Each leg of our hopping robot needs a foot that grips and softens the landing, whichever way the leg points. The controller reckons every landing from a point 18 mm beyond the shin's end face, so keep the foot centred there.

The shin ends in a flat shoulder 16 mm across. From it a nylon peg stands out, 10.9 mm in diameter and 19.5 mm long. No edge of the shoulder may touch the ground first.

Landings are at up to 1.5 m/s, and at rest one foot may carry 55 N. It runs on laboratory floors and test-bed surfaces, indoors. Six a year.

A ball touches the ground alike at every leg angle, so only its size is open. It is cut flat where it meets the shin, 18 mm from its centre, and that flat must cover the 16 mm shoulder. This takes a radius of at least √(18² + 8²) = 19.7 mm. I choose 20 mm, and the flat comes out at 17.4 mm.

The blind hole is 11 mm wide and 20 mm deep. The peg bonds along its whole length, and 18 mm of solid rubber remains between the hole's end and the ground.

Natural rubber grips and springs well. It is pressed in a two-part mould that opens at the ball's equator, so neither half has an undercut, and a plain pin forms the hole. Even at six a year such a simple mould is reasonable. A small chamfer at the hole's mouth lets the peg start.

The part in CadQuery (millimetres):

```python
"""Foot."""

import cadquery as cq

FOOT_D, FOOT_NECK, PEG_D, PEG_L = 40, 18, 11, 20

result = (
    cq.Workplane("XY")
    .sphere(FOOT_D / 2)
    .workplane(offset=FOOT_NECK)
    .split(keepBottom=True)
    .faces(">Z")
    .workplane(origin=(0, 0, FOOT_NECK))
    .cskHole(PEG_D, PEG_D + 1, 90, depth=PEG_L)
)
```
